The rear skid bow of a five-seat aircraft is held by two clamps, and this frame spreads their load into the cabin's belly. Measured from the ground and the centre line, the bow's axis is 640 mm up. Each clamp sits 240 mm to one side and offers two M10 threads, 51.3 mm above and below that axis. In a firm landing each clamp pushes up with 13 kN, and skid drag also pushes it fore and aft. The belly's inner face is about 505 mm up at the middle and 1,330 mm wide at a height of 900 mm, which is as high as the frame may reach. It is indoors and dry. We make 30 aircraft a year, with one frame each.

Skid drag bends the frame out of its plane, so thickness matters more than outline. I use 9.53 mm 7075-T6, laser-cut flat.

The edge follows the belly from one side to the other and is bonded to it, which turns two point loads into shear along a long glue line. The top is cut level at 900 mm.

Each clamp has two 11 mm holes for M10. If the bolts bear, 13,000 / (2 × 10 × 9.53) = 68 MPa, which is low for this alloy.

Between the clamps a window of 360 × 250 mm with 50 mm corners saves about 2.3 kg. It stays 54 mm clear of the bolt holes, and leaves a 60 mm strip above and about 85 mm below to tie the two sides together.

The part in build123d (millimetres):

```python
"""Rear gear frame."""

import math
from bisect import bisect_left, bisect_right
from collections import namedtuple
from functools import cache
from itertools import pairwise
from build123d import *

CABIN_END, CABIN_END_Z = 8250, 1600
BOND, EDGE_BOND = 0.1, 0.04  # glue lines: between faces, and where a square-cut edge comes nearest to a sloping skin
CABIN = [
    (2335, 2, 948, 952, 950, 2, 2), (2340, 45, 912, 990, 951, 2, 2), (2365, 112, 858, 1052, 953, 2, 2), (2460, 232, 750, 1190, 962, 2, 2.1),
    (2670, 392, 620, 1395, 985, 2.05, 2.3), (3000, 548, 512, 1630, 1020, 2.15, 2.6), (3500, 680, 440, 1885, 1080, 2.2, 2.9),
    (4200, 760, 420, 2080, 1150, 2.25, 3.1), (5000, 770, 430, 2160, 1220, 2.3, 3.1), (5700, 725, 480, 2130, 1280, 2.4, 2.9),
    (6400, 610, 630, 2020, 1370, 2.35, 2.5), (7100, 440, 905, 1905, 1480, 2.15, 2.2), (7700, 280, 1205, 1815, 1560, 2, 2),
    (CABIN_END, 134, 1466, 1734, CABIN_END_Z, 2, 2)]
GORES = {"cabin": 80, "boom": 48, "wing": 40, "tail": 32, "fairing": 32, "blade": 24}  # round one section
WINDOW_R = 70
SPLICE_T = 9.53
CLEARANCE = {3: 3.4, 4: 4.5, 5: 5.5, 6: 6.6, 8: 9, 10: 11, 12: 13, 16: 17, 20: 21}  # ISO 273 holes
SKID_D = 69.85
SHOE_T = 1.9
SKID_Z = SKID_D / 2 + BOND + SHOE_T
Bow = namedtuple("Bow", "x rake height slope radius d wall clamp chords")
BOWS = (Bow(3105, 26, 760, 56, 400, 63.5, 9.525, 190, (330, 200, 145, 122, 118, 135)), Bow(5930, 0, 603, 56, 330, 82.55, 19.05, 240, (380, 290, 235, 195, 180, 215)))
CLAMP_RIM = 9
CLAMP_BOLT = 10
GEAR_FRAME_T = SPLICE_T  # the skids' drag bends these frames out of their plane
GEAR_FRAME_TOP = 900
AFT, RIGHT, UP = Vector(1, 0, 0), Vector(0, 1, 0), Vector(0, 0, 1)


def eased(rows, step, turn):
    """More rows, at most `step` and `turn` degrees apart, on curves through the given ones that never overshoot them."""
    gaps = [math.hypot(b[0] - a[0], b[1] - a[1]) for a, b in pairwise(rows)]
    rates = [[(v - u) / h for u, v in zip(a, b)] for a, b, h in zip(rows, rows[1:], gaps)]
    inner = [[3 * (g + h) / ((2 * h + g) / p + (h + 2 * g) / q) if p * q > 0 else 0 for p, q in zip(a, b)] for a, b, g, h in zip(rates, rates[1:], gaps, gaps[1:])]
    slopes, out = [rates[0], *inner, rates[-1]], []
    for k, h in enumerate(gaps):
        bend = max(sum(abs(math.atan2(end[i], end[0]) - math.atan2(rates[k][i], rates[k][0])) for end in slopes[k:k + 2]) for i in range(len(rows[k]))[1:4])
        count = math.ceil(max(h / step, math.degrees(bend) / turn))
        for t in (i / count for i in range(count)):
            out.append([(1 + 2 * t) * (1 - t) ** 2 * a + t * (1 - t) ** 2 * h * p + t * t * (3 - 2 * t) * b + t * t * (t - 1) * h * q
                        for a, b, p, q in zip(rows[k], rows[k + 1], slopes[k], slopes[k + 1])])
    return [*out, list(rows[-1])]


def body_rings(rows, gores, offset, y=0):
    """A body's sections, `offset` further out, from the left round the keel and the crown. Each gore touches the superellipses of its rows."""
    normals = [(-math.cos(a), -math.sin(a)) for j in range(-1, gores + 1) for a in [(j + 0.5) * math.tau / gores]]

    def reach(x, half, keel, crown, mid, above, below):
        return [mid * s + (abs(half * c) ** q + abs(high * s) ** q) ** (1 / q) for c, s in normals
                for high, q in [(crown - mid, above / (above - 1)) if s > 0 else (mid - keel, below / (below - 1))]]
    rings = []
    for row, before, after in zip(rows, rows[:1] + rows, rows[1:] + rows[-1:]):
        slopes = [(b - a) / (after[0] - before[0]) for a, b in zip(reach(*before), reach(*after))]
        steep = sum(slopes) / len(slopes)
        shift = -offset * steep / math.hypot(1, steep) * (abs(steep) > 1)
        sides = [(h + offset * math.hypot(1, m) + shift * m, *normal) for h, m, normal in zip(reach(*row), slopes, normals)]
        rings.append([Vector(row[0] + shift, y + (g * t - h * s) / (c * t - d * s), (h * c - g * d) / (c * t - d * s)) for (g, c, s), (h, d, t) in pairwise(sides)])
    return rings


def halves(rings):
    middle = len(rings[0]) // 2
    return [ring[:middle + 1] for ring in rings], [ring[middle:] for ring in rings]


def stretch(nets, first, last, way=AFT):
    """Those sections of the nets that cover the stretch from `first` to `last`."""
    stations = [round(ring[0].dot(way)) for ring in nets[0]]
    return [net[max(bisect_right(stations, first) - 1, 0):bisect_left(stations, last) + 1] for net in nets]


CABIN_ROWS = eased(CABIN, 250, 4)


@cache
def cabin(offset):
    """Lower and upper net."""
    return halves(body_rings(CABIN_ROWS, GORES["cabin"], offset))


def cabin_sides(offset, first=0, last=CABIN_END):
    """Right and left net."""
    keel = GORES["cabin"] // 4
    return stretch(halves([lower[keel:] + upper[1:] + lower[1:keel + 1] for lower, upper in zip(*cabin(offset))]), first, last)


def crossing(line, origin, normal):
    """Where a line of corners first passes through the plane with that origin and normal, or else its start."""
    level = Vector(origin).dot(normal)
    return next((a + (b - a) * (g / (g - h)) for (a, g), (b, h) in pairwise((p, p.dot(normal) - level) for p in line) if g * h <= 0), line[0])


def section_of(net, plane):
    return [crossing(line, plane.origin, plane.z_dir) for line in zip(*net)]


def station_x(x, y=0):
    """The cross section at x: its own x runs to the right, its y up."""
    return Plane((x, y, 0), x_dir=RIGHT, z_dir=AFT)


def fitted(nets, plane, thick, closed=True, inset=EDGE_BOND):
    """The outline of a plate that stands in that plane and meets the skins with a glue line. In an aerofoil it stops short of the trailing edge."""
    front, back = ([Vector(*tuple(plane.to_local_coords(p))[:2]) for net in nets for p in section_of(net, plane.offset(s * thick / 2))[:-1]] for s in (-1, 1))
    middles = [(a + b) / 2 for a, b in zip(front, back)]
    turn = math.copysign(1, sum(a.cross(b).Z for a, b in pairwise(middles + middles[:1])))
    inward = [UP.cross(b - a).normalized() * turn for a, b in pairwise(middles[-1:] + middles + middles[:1])]
    first, *rest = [p + (m + n).normalized() * (max(abs((a - p).dot(m)), abs((a - p).dot(n))) + inset) for p, a, (m, n) in zip(middles, front, pairwise(inward))]
    return polygon([first, *rest] if closed else [*rest, *(rest[k] + (middles[0] - middles[1:][k]) * 0.8 for k in (-1, 0))])


def rounded(corners, radius):
    with BuildSketch(mode=Mode.PRIVATE) as outline:
        add(Face(Wire.make_polygon(corners)))
        fillet(outline.vertices(), radius)
    return outline.sketch.face()


def window(x0, x1, z0, z1, margin=0, radius=WINDOW_R):
    return rounded([(x0 - margin, z0 - margin), (x1 + margin, z0 - margin), (x1 + margin, z1 + margin), (x0 - margin, z1 + margin)], radius)


def disc(x, y, d):
    return Face(Wire.make_circle(d / 2, Plane((x, y, 0)).rotated((0, 0, 37))))


def corners_of(x, y):
    return [(-x, -y), (x, -y), (x, y), (-x, y)]


def polygon(corners):
    return Face(Wire.make_polygon(corners))


def rect(x0, x1, y0, y1):
    return polygon([(x0, y0), (x1, y0), (x1, y1), (x0, y1)])


def bolt_holes(size, points):
    return [disc(x, y, CLEARANCE[size]) for x, y, *_ in points]


def bow_point(bow, y, v):
    """The point at y, and v up the bow's plane."""
    return Vector(bow.x - v * math.sin(math.radians(bow.rake)), y, SKID_Z + v * math.cos(math.radians(bow.rake)))


def pierced(outline, holes=()):
    with BuildSketch(mode=Mode.PRIVATE) as blank:
        add(outline)
        if holes:
            add(holes, mode=Mode.SUBTRACT)
    return blank.sketch.face()


def plate(thick, outline, holes=()):
    """Flat, with z = 0 in the middle of its thickness."""
    with BuildPart() as piece:
        extrude(Pos(0, 0, -thick / 2) * pierced(outline, holes), thick, UP)
    return piece.part


def cabin_section(x, thick, y0, z0, z1, inset=EDGE_BOND):
    return (fitted(cabin_sides(0), station_x(x), thick, inset=inset) & rect(y0, 1000, z0, z1)).face()


def gear_frame_x(bow):
    return bow_point(bow, 0, bow.height).X - CLAMP_RIM - (bow.d + GEAR_FRAME_T) / 2


bow = BOWS[1]
inset = EDGE_BOND

z = bow_point(bow, 0, bow.height).Z
holes = bolt_holes(10, [(y, z + v) for y, v in corners_of(bow.clamp, bow.d / 2 + CLAMP_BOLT)])

result = plate(GEAR_FRAME_T, cabin_section(gear_frame_x(bow), GEAR_FRAME_T, -1000, 0, GEAR_FRAME_TOP, inset),
             [*holes, window(60 - bow.clamp, bow.clamp - 60, z - 50, GEAR_FRAME_TOP - 60, 0, 50)])
```
